- A seat for the top or bottom edge of a loudspeaker's rear plate. A 312 mm woofer must first pass the 319 mm opening.
- Datum: x from the centre, y back from the front, height from the cabinet panel that it lies on.
- Seat line under the plate's foam tape: y 497 out to x ±63.7, sloping to (±79.5, 557), then y 557 to the rear panels at x ±297.
- Plate screws: M4 at x ±88, ±154, ±221, 8.2 mm from the panel.
- The cabinet panel is 18 mm thick and may be screwed from inside.
- The bottom panel has 6 mm drains at x ±280, y 531, which must stay open.
- Supply and boards stand 18.5 mm from the panel within x ±65; amplifiers 23.5 mm at x 100–230.
- The joint to the panel must keep out rain.
- Load: tape pressure and a share of an 11 kg plate (estimate).
- 400 a year.

Two fixed ledges of 15 mm would leave 289 mm for a 312 mm woofer, so this one is screwed in afterwards. It is 15 mm plywood, which clears the supply by 3.5 mm.

The outline follows the seat line as a strip only 22 to 25 mm deep. Its rear edge takes six 7 mm holes, 13 deep, for M4 inserts. Between these holes the outer strip has 14 mm in front of the tape, so a fixing screw there would stand only 7 mm from the front edge. Rounded fingers 22 mm wide carry the screws 40 mm forward of the rear edge instead, 11 mm from any edge. A wide ledge all along would add wood and cover the bottom panel's drains, which this one clears by 1 mm. Ten countersunk screws hold it.

Foam tape seals it to the cabinet panel. It lies in a rebate 8 mm wide and 1.4 deep, so 2 mm tape is squeezed by 30% while the wood bears hard on the panel. The inserts sit in the middle of the remaining 13.6 mm. The router cuts the outline, then the rebate from the other face.

CAD program (build123d, mm):

```python
"""Rear ledge. Seat of the rear plate, screwed in after the woofers; the face that lies on the lid panel is z = PLY."""

import math
from build123d import *

SIDES = (-1, 1)
PLY = 15
ROUTER_R = 6.5
BOX_Y = 557
INSERT_D = 7
INSERT_LENGTH = 12
LEDGE_Y, LEDGE_CENTRE, FINGER_Y, FINGER_WIDTH, FINGERS_X = 535, (84, 474), 517, 22, (138, 194, 251)
LEDGE_SCREWS = [(s * x, y) for s in SIDES for x, y in ((28, 485), (82, FINGER_Y), *((x, FINGER_Y) for x in FINGERS_X))]
LEDGE_TAPE, LEDGE_REBATE = (8, 2), 1.4  # foam between ledge and lid: width and thickness, and the rebate that it is squeezed into
SINK_X = 322
TAPE = 2
OPENING_X = 297
REBATE_Y = 564
RECESS_Y = 502
SINK_LANDS = (88, 154, 221)
LEDGE_INSERT = (PLY - LEDGE_REBATE) / 2
PANEL_THICK = 3
PANEL_Y = RECESS_Y - PANEL_THICK
CLEAR = {3: 3.4, 4: 4.5, 5: 5.5, 6: 6.6, 8: 9}
CSK_WOOD = 8
DOWN = (Align.CENTER, Align.CENTER, Align.MAX)
Y = Vector(0, 1, 0)
Z = Vector(0, 0, 1)


def go(point, angle, distance, left=0):
    """The point that lies a distance ahead of another in a direction, and so far to the left."""
    c, s = math.cos(math.radians(angle)), math.sin(math.radians(angle))
    return point[0] + distance * c - left * s, point[1] + distance * s + left * c


def meet(p, a, q, b):
    """Where the line through p at angle a crosses the line through q at angle b."""
    ux, uy = go((0, 0), b, 1)
    return go(p, a, ((q[0] - p[0]) * uy - (q[1] - p[1]) * ux) / math.sin(math.radians(b - a)))


def heading(p, q):
    return math.degrees(math.atan2(q[1] - p[1], q[0] - p[0]))


def both(half):
    """An outline from its right half."""
    return [*half, *((-x, y) for x, y in reversed(half) if x)]


def at(point, axis, across=None):
    """A place whose z runs along axis."""
    return Location(Plane(Vector(point), x_dir=across, z_dir=axis))


def corners(sketch, points):
    return [sketch.vertices().sort_by_distance((*p, 0))[0] for p in points]


def drilled(places, d, depth):
    with Locations(*places):
        Cylinder(d / 2, depth, align=DOWN, mode=Mode.SUBTRACT)


def countersunk(places, d, head, depth):
    drilled(places, d, depth)
    with Locations(*places):
        Cone(d / 2, head / 2, (head - d) / 2, align=DOWN, mode=Mode.SUBTRACT)


SEAT_LINE = [(0, PANEL_Y - TAPE), (63.7, PANEL_Y - TAPE), (79.5, BOX_Y), (OPENING_X, BOX_Y), (OPENING_X, REBATE_Y), (SINK_X, REBATE_Y)]


def ledge_strip(outside):
    """The strip along the ledge's rear edge that its tape covers, made wider by outside behind that edge."""
    sides = [(a, heading(a, b)) for a, b in zip(SEAT_LINE[:3], SEAT_LINE[1:])]
    rear, front = ([*(meet(go(a, u, 0, left), u, go(b, v, 0, left), v) for (a, u), (b, v) in zip(sides, sides[1:])), (OPENING_X, BOX_Y + left)] for left in (outside, -LEDGE_TAPE[0]))
    with BuildSketch() as band:
        Polygon(*both([*front, *reversed(rear)]), align=None)
        fillet(corners(band, both(front[:1])), LEDGE_TAPE[0] + 3.5)
    return band.sketch


end = OPENING_X - 0.5
with BuildPart() as ledge:
    with BuildSketch() as plan:
        Polygon(*both([LEDGE_CENTRE, (100, LEDGE_Y), (end, LEDGE_Y), (end, BOX_Y), SEAT_LINE[2], SEAT_LINE[1]]), align=None)
        with Locations(*[(s * x, FINGER_Y + 14) for s in SIDES for x in FINGERS_X]):
            SlotCenterToCenter(28, FINGER_WIDTH, rotation=90)
        fillet([v for v in plan.vertices() if v.Y < LEDGE_Y + 1 and abs(v.Y - FINGER_Y) > 12 and abs(v.X) < end - 1 and abs(v.Y - SEAT_LINE[1][1]) > 1], ROUTER_R)
        fillet(corners(plan, [(s * SEAT_LINE[1][0], SEAT_LINE[1][1]) for s in SIDES]), 3.5)
    extrude(amount=PLY)
    extrude(ledge_strip(4).moved(Pos(0, 0, PLY)), LEDGE_REBATE, dir=-Z, mode=Mode.SUBTRACT)
    countersunk([at((*p, 0), -Z) for p in LEDGE_SCREWS], CLEAR[4], CSK_WOOD, PLY)
    drilled([at((s * x, BOX_Y, LEDGE_INSERT), Y) for s in SIDES for x in SINK_LANDS], INSERT_D, INSERT_LENGTH + 1)

result = ledge.part
```
